Wire wound round a stator tooth must not touch the iron where it turns at the tooth's ends. One piece goes on each end of twelve teeth: 144,000 a year.

Datum: end face of the iron, z = 0, and the motor's axis for radii.

- The tooth is 11 mm wide and runs from radius 35.5 to 52.5 mm. A shoe lies inside it, from 34 mm, and the yoke outside, to 60 mm. The slot's corners, where the tooth meets them, are rounded 0.5 mm.
- A 3 mm hole in the yoke at radius 56.3 mm is there for location.
- Slot films stand 3 mm beyond the iron; the wire may bend only past them.
- Wire: 1.35 mm over its enamel, 40 turns under tension, three layers deep near the bore and five near the yoke. The turns may not slide off.
- Rotor radius 33.3 mm.
- Height available: 15 mm.
- The winding is switched off at 130 °C. Flame-retardant material is required.

This is a small bobbin end, needed in six figures, so it is injection moulded. PBT with 30% glass in a V0 grade is stiff enough for the winding tension and suits the 130 °C limit.

The saddle is 5 mm high with 2 mm edges. The wire therefore starts its bend 3 mm above the iron, just past the films.

Two cheeks hold the turns. Five layers near the yoke reach 5 + 5 x 1.35 = 11.7 mm, so the outer cheek is 14 mm high. Three layers near the bore reach 9.05 mm, under an inner cheek of 9.5 mm. The inner cheek begins at radius 34 mm, 0.7 mm clear of the rotor.

A 2.9 mm peg, 2 mm long, drops into the yoke's hole from a flat foot. The saddle is cored from below, which leaves walls of about 1.5 mm like the cheeks, so it cools evenly. Everything is drafted to leave a two-plate mould that parts at the seating face.

The part in build123d (millimetres):

```python
"""Tooth insulator. Sits on the end of the tooth along x, z = 0 on the iron: a saddle between two cheeks, and a peg."""

import math
from build123d import *

TOOTH_W = 11
SHOE = 35.5  # from the axis to the underside of a tooth's shoe
YOKE = 52.5  # from the axis to the yoke
SLOT_R = 0.5
PEG_AT = 56.3
PEG_D = 3
PEG_L = 2
LINER_OVER = 3  # beyond each end of the stack: keeps the wire from the bare iron
SADDLE_R = 2
SADDLE_H = LINER_OVER + SADDLE_R  # the wire bends beyond the liner's end
CHEEK_T = 1.5
INNER_CHEEK = (13, 9.5)  # width, height
OUTER_CHEEK = (22, 14)


def slope(length, angle):
    return length * math.tan(math.radians(angle))


def half_section(*points):
    """A section to revolve about z, from (diameter, z) corners."""
    with BuildSketch(Plane.XZ) as section:
        Polygon(*[(d / 2, z) for d, z in points], align=None)
    return section.sketch


def core_pin(d, start, end, draft, tip=0):
    """A cone along z that is d across at start and narrows toward end, where its edge may be rounded."""
    with BuildPart() as pin:
        revolve(half_section((0, start), (d, start), (d - 2 * slope(abs(end - start), draft), end), (0, end)), Axis.Z)
        if tip:
            fillet(pin.edges().filter_by(GeomType.CIRCLE).filter_by_position(Axis.Z, end, end), tip)
    return pin.part


with BuildPart() as insulator:
    with BuildSketch(Plane.YZ.offset(SHOE - CHEEK_T / 2)) as saddle:
        Trapezoid(TOOTH_W, SADDLE_H, 89, align=(Align.CENTER, Align.MIN))
        fillet(saddle.vertices().group_by(Axis.Y)[-1], SADDLE_R)
    extrude(amount=YOKE - SHOE + CHEEK_T)
    for x, (width, height) in ((SHOE - CHEEK_T / 2, INNER_CHEEK), (YOKE + CHEEK_T / 2, OUTER_CHEEK)):
        with BuildSketch():
            with Locations((x, 0)):
                RectangleRounded(CHEEK_T, width, 0.4)
        extrude(amount=height, taper=1)
    bed = [face for face in insulator.faces() if face.center().Z > 0.01 and abs(face.center().X - (SHOE + YOKE) / 2) < 1]
    fillet([edge for face in bed for edge in face.edges() if edge.bounding_box().size.X < 1], SLOT_R)  # the cheeks' roots follow the slot's corners
    with BuildSketch():  # foot
        with Locations((PEG_AT - 0.6, 0)):
            Rectangle(5.4, 8)
    extrude(amount=CHEEK_T, taper=3)
    with Locations((PEG_AT, 0)):
        add(core_pin(PEG_D - 0.1, 0, -PEG_L, 3))
    with BuildSketch():  # cored from below
        with Locations(((SHOE + YOKE) / 2, 0)):
            RectangleRounded(YOKE - SHOE - 1, TOOTH_W - 2 * CHEEK_T, 1)
    extrude(amount=SADDLE_H - CHEEK_T, taper=2, mode=Mode.SUBTRACT)

result = insulator.part
```
